- Air intake at the top of a dirty-water tank: it filters the air on its way to the blower, and lets a float shut it when the tank is full.
- Datum: axis of an upright air pipe; z = 0 where the float's flat top must stop.
- Pipe: 32 outside, 28 bore, from below; it ends near z = 21. It alone carries this part.
- Float: ring round the pipe, 33 to 55 diameter.
- Filter: foam 10 thick, 134.4 × 50.4 with round ends, and a 35 hole for the pipe, 84 from the far end's centre.
- A push-in cover closes the top at z = 33.
- Air passage: at least 600 mm²; suction 8 kPa.
- Room: x = −29 to 120, y = −30 to 29, z up to 42, but only up to 35.5 where x < −26 or y > 26, as the tank lid's lugs hang there.
- Dirty water, detergent. 2,000 a year.

Box, filter bed and float seat can be one moulding. PP stands dirty water and detergent.

The underside has two ring seats at z = 0: the sleeve round the pipe, 36.4 outside, and an outer ring with a 49.2 bore. Air enters between them, through 0.785 × (49.2² − 36.4²) = 860 mm². The float's flat top closes both at once.

The box above is an oblong of 138 × 54, so the foam gets 53 cm², far more than the pipe's bore, and clogs slowly. Crossed ribs hold the foam at z = 13, so air can spread beneath it. Cleaned air passes over the sleeve's top at z = 23 and down the pipe.

The sleeve's socket is 20.5 deep, then narrows in a cone that stops the pipe. Moulded draft would let it grip at one end only, so it is bored and reamed straight to 31.9, a press fit on the 32 pipe. This also removes the gate. When the float shuts, suction pulls the box down onto the pipe.

The model, in CadQuery:

```python
"""Float bell."""

from math import radians, tan
import cadquery as cq

PIPE_D = 32
PIPE_WALL = 2
BELL_D = 54
BELL_Z = 615
BELL_REACH = 84
BELL_TOP = 648
BELL_FLOOR, SLEEVE_D, SOCKET_D, SOCKET_L = 2, PIPE_D + 4.4, PIPE_D - 0.1, 20.5
SPONGE_Z = (628, 638)


def slope(angle):
    return tan(radians(angle))


def turned(points):
    """A section in radius and height, revolved about z."""
    return cq.Workplane("XZ").polyline(points).close().revolve(360, (0, 0, 0), (0, 1, 0))


def bell_plan(z, inset):
    """The outline of the bell, facing down."""
    plane = cq.Plane(origin=(BELL_REACH / 2, 0, z - BELL_Z), xDir=(1, 0, 0), normal=(0, 0, -1))
    return cq.Workplane(plane).slot2D(BELL_REACH + BELL_D - 2 * inset, BELL_D - 2 * inset)


def bell_moulding():
    """A filter box on the air pipe. Air enters between two seats, which the float shuts together when the tank is full, and rises through the sponge."""
    r, bore, sleeve = BELL_D / 2, PIPE_D / 2, SLEEVE_D / 2
    floor, stop, (bed, crown) = BELL_FLOOR, SOCKET_L - 0.5, (z - BELL_Z for z in SPONGE_Z)
    height = BELL_TOP - BELL_Z

    bell = bell_plan(BELL_TOP, 0).extrude(height - floor, taper=0.6)
    bell = bell.union(turned([(0, 0), (r - 0.4, 0), (r - 0.35, floor + 1), (0, floor + 1)]))
    bell = bell.cut(bell_plan(BELL_TOP, 1.8).extrude(height - floor - 2, taper=0.6))
    bell = bell.cut(cq.Workplane("XY").circle(r - 2.4).extrude(floor + 2))

    ribs = cq.Workplane("XY", origin=(0, 0, floor + 1))
    bell = bell.union(ribs.rect(1.6, 2 * (r - 1.4)).extrude(bed - floor - 1, taper=1))
    bell = bell.union(
        ribs.center(BELL_REACH / 2, 0)
        .rect(BELL_REACH + 2 * (r - 1.4), 1.6)
        .extrude(bed - floor - 1, taper=1)
    )
    bell = bell.cut(cq.Workplane("XY").circle(sleeve - 0.5).extrude(bed))

    return bell.union(
        turned(
            [
                (bore + 0.3, 0),
                (sleeve, 0),
                (sleeve, floor + 1),
                (sleeve - 0.3, crown),
                (bore - PIPE_WALL, crown),
                (bore - PIPE_WALL, stop),
                (bore - 0.5, stop),
                (bore - 0.3, 2),
            ]
        )
    )


socket = turned(
    [
        (0, 0),
        (SOCKET_D / 2, 0),
        (SOCKET_D / 2, SOCKET_L),
        (SOCKET_D / 2 - 2 * slope(59), SOCKET_L + 2),
        (0, SOCKET_L + 2),
    ]
)

result = bell_moulding().cut(socket)
```
